Back plate and blades of a centrifugal fan wheel; a separate shroud is joined onto the blades' tips. Datum: the back plate's upper face on the axis, z toward the inlet.
- Flow 0.35 m³/s or more against about 200 Pa at 1350 rpm, anticlockwise seen from the inlet.
- Motor: the rotor, 135 across, passes through the middle. Its flange, 176 across, lies under the back plate with six M5 threads on 158; screws are 10 long.
- Shroud: 355 outside; its material can follow this part's. Its underside lies at z = 82 and curves up at radius 22 into an eye of 259 bore. Its grooves take tips up to 1 deep.
- A fixed inlet ring reaches down to z = 98 inside the eye.
- Runs day and night at 0 to 40 °C; the screws must not loosen over the years.
- 1,500 a year.

At 1350 rpm a 355 mm rim moves at 25 m/s, and the hoop stress in a plain rim is only about 1130 x 25² = 0.7 MPa. Glass-filled polypropylene bears that easily, is light on the motor's bearings, and lets plate and blades come from one mould.

Seven backward-curved blades give pressure with less risk of overloading the motor than forward-curved ones. They start at 24° to the circumference and leave at 35°. Their inner ends reach inside the eye, where they rise to 91 mm, 7 mm short of the fixed ring. Further out the tips follow the shroud's curve and stand 1 mm into its grooves for welding.

For release from the mould the blades have 0.6° of draft: 3.6 mm thick at the root, about 1.9 mm at a height of 82 mm. Fillets of 1.5 mm ease the roots.

The back plate is 3 mm thick. Its bore of 135.4 mm centres it on the rotor. The six holes are 7 mm, to take metal sleeves that carry the screws' clamping force.

The model, in FreeCAD:

```python
"""Impeller. Back plate and backward-curved blades in one moulding; the blades' tips follow the shroud."""

import math

import FreeCAD as App
import Part
from FreeCAD import Vector

THICK = 1.52
THROAT_D = 250
RING_GAP = 3
WHEEL_D = 355
WHEEL_T = 3
HUB_PLAY = 0.4
SHROUD_R = 22
BLADES, BLADE_R, BLADE_CENTRE, BLADE_ARC = 7, 230, 132, (132, 159)  # 24 degrees in, 35 out
BLADE_H, BLADE_RISE, BLADE_ROOT, DRAFT, WELD_DEPTH, LIMITER_D = 82, 9, 3.6, 0.6, 1, 7
ROTOR_D = 135
ROTOR_PCD = 158
EYE_D = THROAT_D + 2 * (THICK + RING_GAP)

O = Vector(0, 0, 0)
Z = Vector(0, 0, 1)


def circle(d, count, start=0):
    angles = [math.radians(start + i * 360 / count) for i in range(count)]
    return [Vector(d / 2 * math.cos(a), d / 2 * math.sin(a), 0) for a in angles]


WHEEL_SCREWS = circle(ROTOR_PCD, 6)

# One blade: a drafted section swept round the blade's centre, with a half cone at each end
height = BLADE_H + BLADE_RISE
slope = math.tan(math.radians(DRAFT))
root = BLADE_ROOT / 2
tip = root - height * slope
sweep = BLADE_ARC[1] - BLADE_ARC[0]
section = Part.Face(Part.makePolygon([
    Vector(BLADE_R - root, 0, 0),
    Vector(BLADE_R + root, 0, 0),
    Vector(BLADE_R + tip, 0, height),
    Vector(BLADE_R - tip, 0, height),
    Vector(BLADE_R - root, 0, 0),
]))
end = Vector(BLADE_R, 0, 0)
cap = Part.makeCone(root, tip, height, end, Z, 180)
blade = section.revolve(O, Z, sweep)
blade = blade.multiFuse([cap.rotated(end, Z, 180), cap.rotated(O, Z, sweep)]).removeSplitter()
blade = blade.rotated(O, Z, BLADE_ARC[0]).translated(Vector(BLADE_CENTRE, 0, 0))

# Space above the blades' tips, rounded like the shroud
r = SHROUD_R - WELD_DEPTH
inner = EYE_D / 2 + WELD_DEPTH
outer = inner + WHEEL_D / 2
low = BLADE_H + WELD_DEPTH
high = low + BLADE_H
bend = r * (1 - math.sqrt(0.5))
corner = Part.Arc(
    Vector(inner, 0, low + r),
    Vector(inner + bend, 0, low + bend),
    Vector(inner + r, 0, low),
).toShape()
sides = Part.makePolygon([
    Vector(inner + r, 0, low),
    Vector(outer, 0, low),
    Vector(outer, 0, high),
    Vector(inner, 0, high),
    Vector(inner, 0, low + r),
])
tips = Part.Face(Part.Wire([corner] + sides.Edges)).revolve(O, Z, 360)
blade = blade.cut(tips)

# Back plate
wheel = Part.makeCone(WHEEL_D / 2, WHEEL_D / 2 - WHEEL_T * slope, WHEEL_T, O, Vector(0, 0, -1))
wheel = wheel.multiFuse([blade.rotated(O, Z, i * 360 / BLADES) for i in range(BLADES)]).removeSplitter()

# Blade roots
roots = [e for e in wheel.Edges if len(e.Vertexes) == 2 and abs(e.CenterOfMass.z) < 0.1]
wheel = wheel.makeFillet(WHEEL_T / 2, roots)

# Hub and screw holes
below = Vector(0, 0, -WHEEL_T - 1)
holes = [Part.makeCylinder((ROTOR_D + HUB_PLAY) / 2, WHEEL_T + 2, below)]
holes += [Part.makeCylinder(LIMITER_D / 2, WHEEL_T + 2, p + below) for p in WHEEL_SCREWS]
wheel = wheel.cut(holes)

result = wheel
Part.show(result)
```
